Please hold a small motor in front of a round opening in an airship's fin. Zero is the opening's centre, in the fin's mid-plane; z is square to the fin.

The fin's face is at z = 3.05 mm and the opening is 160 mm across. Three M3 holes lie on an 89 mm radius, at −90°, 30° and 150°. The propeller, 150 mm across, turns at z = 0, its blades within 4 mm either way. It blows both ways with 3 N, so keep the air path open. The motor's front face belongs at z = 19, its shaft toward the fin; a 10 mm wide adapter on the shaft reaches up to z = 14. The can is 27.7 mm across, with a 10 mm boss 2 mm high and two M2.5 holes 17 mm apart. Motor and propeller weigh 78 g. Indoors, 30 a year.

The shape is a cup on three bent legs. Sintered PA12 makes it in one piece, without a mould.

The motor screws to a 2.5 mm plate, from z = 16.5 to 19, with a 10.3 mm hole for its boss. That hole centres the motor, with 0.15 mm of play all round the boss. A rim 6 mm high stands 0.3 mm off the can and stiffens the plate.

Three arms, only 4 mm wide, leave the air path open. They run at z = 16.5 and above, some 12 mm clear of the blades, and drop to the fin only outside a 76 mm radius, beyond the blade tips. Each ends in a round foot, 10 mm across and 4.5 mm thick, with a 3.4 mm hole.

The arms are 8.5 mm tall at the cup. With 1 N each at a 75 mm lever, the stress there is 75 / (4 × 8.5² / 6) = 1.6 MPa. That is very low for PA12; the height is there for stiffness.

The model, in build123d:

```python
"""Fin motor mount."""

import math
from build123d import *

FIN_T = 6
COVER_T = 0.05
SPIDER_R, SPIDER_FOOT, SPIDER_UNDER, SPIDER_PLATE = 89, 4.5, 16.5, 2.5
CAN_D = 27.7
CAN_BOSS = 10
CAN_HOLES = 17
CAN_Z = SPIDER_UNDER + SPIDER_PLATE
M3_CLEAR = 3.4
LOW = (Align.CENTER, Align.CENTER, Align.MIN)
CUT = Mode.SUBTRACT


def sin(angle):
    return math.sin(math.radians(angle))


def cos(angle):
    return math.cos(math.radians(angle))


SPIDER_HOLES = [(SPIDER_R * cos(a), SPIDER_R * sin(a)) for a in (-90, 30, 150)]

face = FIN_T / 2 + COVER_T
with BuildPart() as mount:
    with Locations((0, 0, SPIDER_UNDER)):
        Cylinder(CAN_D / 2 + 2.2, SPIDER_PLATE + 6, align=LOW)
    for x, y in SPIDER_HOLES:
        along = Plane((0, 0, 0), x_dir=(x, y, 0), z_dir=(y, -x, 0))
        with BuildSketch(along):
            Polygon((CAN_D / 2, SPIDER_UNDER), (SPIDER_R - 13, SPIDER_UNDER), (SPIDER_R - 8, face), (SPIDER_R - 2, face), (SPIDER_R - 2, face + SPIDER_FOOT),
                    (SPIDER_R - 5, face + SPIDER_FOOT), (SPIDER_R - 10, SPIDER_UNDER + 5), (CAN_D / 2, CAN_Z + 6), align=None)
        extrude(amount=2, both=True)
    with BuildSketch(Plane.XY.offset(face)):
        with Locations(*SPIDER_HOLES):
            Circle(5)
            Circle(M3_CLEAR / 2, mode=CUT)
    extrude(amount=SPIDER_FOOT)
    with Locations((0, 0, CAN_Z)):
        Cylinder(CAN_D / 2 + 0.3, 10, align=LOW, mode=CUT)
    with BuildSketch():
        Circle(CAN_BOSS / 2 + 0.15)
        with GridLocations(CAN_HOLES, 0, 2, 1):
            Circle(1.45)
    extrude(amount=CAN_Z, mode=CUT)

result = mount.part
```
